This cross member closes the rear of a mobile robot's welded frame and carries both casters. Datum: the beam's underside, on the centre line, at the rails' rear ends; x forward, z up.

- Two 30 mm square rails butt against it at y ±136, their tops at z 34.5. The deck lies 1.5 mm higher.
- Casters swivel at x -48, y ±133. Each has a 41 mm neck that passes up through the beam, and four M5 screws from below at ±29 in x and ±13.5 in y from its axis.
- A handle stands against the rear face at x -106, with M6 screws from inside at y ±72, z 19.
- A stay hangs below on two M5 screws at x -84.5, y ±14, and must slide 2.5 mm each way in x.
- A sheet skirt surrounds it, with inner faces at x -108.5 and y ±161.5.
- Worst load on one caster: 480 N up, 40 mm off its axis, with 274 N level, 156 mm below the beam. The handle lifts with 250 N.
- Separate plates will be welded into its ends.
- 200 a year.

The caster's load makes 480 x 0.040 + 274 x 0.156 = 62 N m at the beam, so I want depth and a flat seat. A channel folded from 4 mm S235, open upwards, gives both and welds straight to the rails. Its legs rise 34.5 mm, level with the rail tops, and it is 106 mm wide and 316 mm long. The swivels lie 3 mm from the rails' centre lines, so with the casters trailing straight the vertical load hardly bends the span between them.

Each neck passes a 41.5 mm hole. The 6.4 mm holes around it take clinch nuts, so a caster comes off from below with nothing held above. They are drilled after bending.

The rear leg has 6.6 mm holes for the handle's screws. The front leg has 8 mm holes in line with them, which let the key through. Two short slots let the stay slide. A slot of 170 x 36 mm opens the middle of the floor.

The model, in CadQuery:

```python
"""Caster beam.

The solid's underside is at z = 0 and its centre line at y = 0, as in the brief, but x = 0 lies 194 mm ahead of the rails' rear ends:
add 194 to an x here to get the brief's. DECK_TOP, HANDLE_Z, RAIL_TOP and CHANNEL_Z are heights above the floor, 232 mm below the beam.
"""

import math
import cadquery as cq

SWIVEL_X = -242
SWIVEL_Y = 133
SHELL_L = 704
NOSE = 48
SIDE_L = SHELL_L - 2 * NOSE
DECK_T = 4
DECK_TOP = 272
SKIRT_T = 1.5
SKIRT_GAP = 2.5
HANDLE_Y = 72
HANDLE_Z = 254
HANDLE_SCREW_DROP = 3
RAIL_FROM = -194
RAIL_TOP = DECK_TOP - DECK_T - SKIRT_T
CHANNEL_T, CHANNEL_L, CHANNEL_Z, KEY_WAY = 4, 316, 232, 8  # caster beam
STAY_X = SKIRT_T - SIDE_L / 2
CHANNEL_FROM = STAY_X + SKIRT_GAP
STAY_SCREWS = [(24, -14), (24, 14)]
HOUSING_NECK = 41
HOUSING_SCREW_R = 32
HOUSING_SCREW_ANGLE = 25
CLEAR = {3: 3.4, 4: 4.5, 5: 5.5, 6: 6.6, 8: 9}
CLINCH = {4: (5.4, 7.9, 2), 5: (6.4, 8.7, 2)}  # shank, body, height


def polar(r, angle):
    return r * math.cos(math.radians(angle)), r * math.sin(math.radians(angle))


def holes(points, d, depth, plane="XY"):
    """Round holes from a plane, along its normal for a positive depth."""
    return cq.Workplane(plane).pushPoints(points).circle(d / 2).extrude(depth)


def shifted(points, x, y):
    return [(x + a, y + b) for a, b in points]


HANDLE_SCREWS = [(y, -HANDLE_SCREW_DROP) for y in (-HANDLE_Y, HANDLE_Y)]
HOUSING_SCREWS = [polar(HOUSING_SCREW_R, a + s * HOUSING_SCREW_ANGLE) for a in (0, 180) for s in (-1, 1)]
CASTER_SCREWS = [p for y in (-SWIVEL_Y, SWIVEL_Y) for p in shifted(HOUSING_SCREWS, SWIVEL_X, y)]

middle = (CHANNEL_FROM + RAIL_FROM) / 2
width = RAIL_FROM - CHANNEL_FROM
height = RAIL_TOP - CHANNEL_Z

inside = (
    cq.Workplane("XY", origin=(middle, 0, CHANNEL_T))
    .box(width - 2 * CHANNEL_T, CHANNEL_L, height - CHANNEL_T, centered=(True, True, False))
    .faces("<Z")
    .edges("|Y")
    .fillet(CHANNEL_T)
)
beam = (
    cq.Workplane("XY", origin=(middle, 0, 0))
    .box(width, CHANNEL_L, height, centered=(True, True, False))
    .faces("<Z")
    .edges("|Y")
    .fillet(2 * CHANNEL_T)
    .cut(inside)
)

beam = beam.cut(cq.Workplane("XY").center(middle, 0).slot2D(170, 36, 90).extrude(CHANNEL_T))
beam = beam.cut(
    cq.Workplane("XY")
    .pushPoints(shifted(STAY_SCREWS, STAY_X, 0))
    .slot2D(2 * SKIRT_GAP + CLEAR[5], CLEAR[5])
    .extrude(CHANNEL_T)
)
beam = beam.cut(holes(CASTER_SCREWS, CLINCH[5][0], CHANNEL_T))
beam = beam.cut(holes([(SWIVEL_X, -SWIVEL_Y), (SWIVEL_X, SWIVEL_Y)], HOUSING_NECK + 0.5, CHANNEL_T))
for x, inward, d in ((CHANNEL_FROM, 1, CLEAR[6]), (RAIL_FROM, -1, KEY_WAY)):  # the handle's screws, and a way for their key
    leg = cq.Plane(origin=(x, 0, 0), xDir=(0, inward, 0), normal=(inward, 0, 0))
    beam = beam.cut(holes(shifted(HANDLE_SCREWS, 0, HANDLE_Z - CHANNEL_Z), d, CHANNEL_T, leg))

result = beam
```
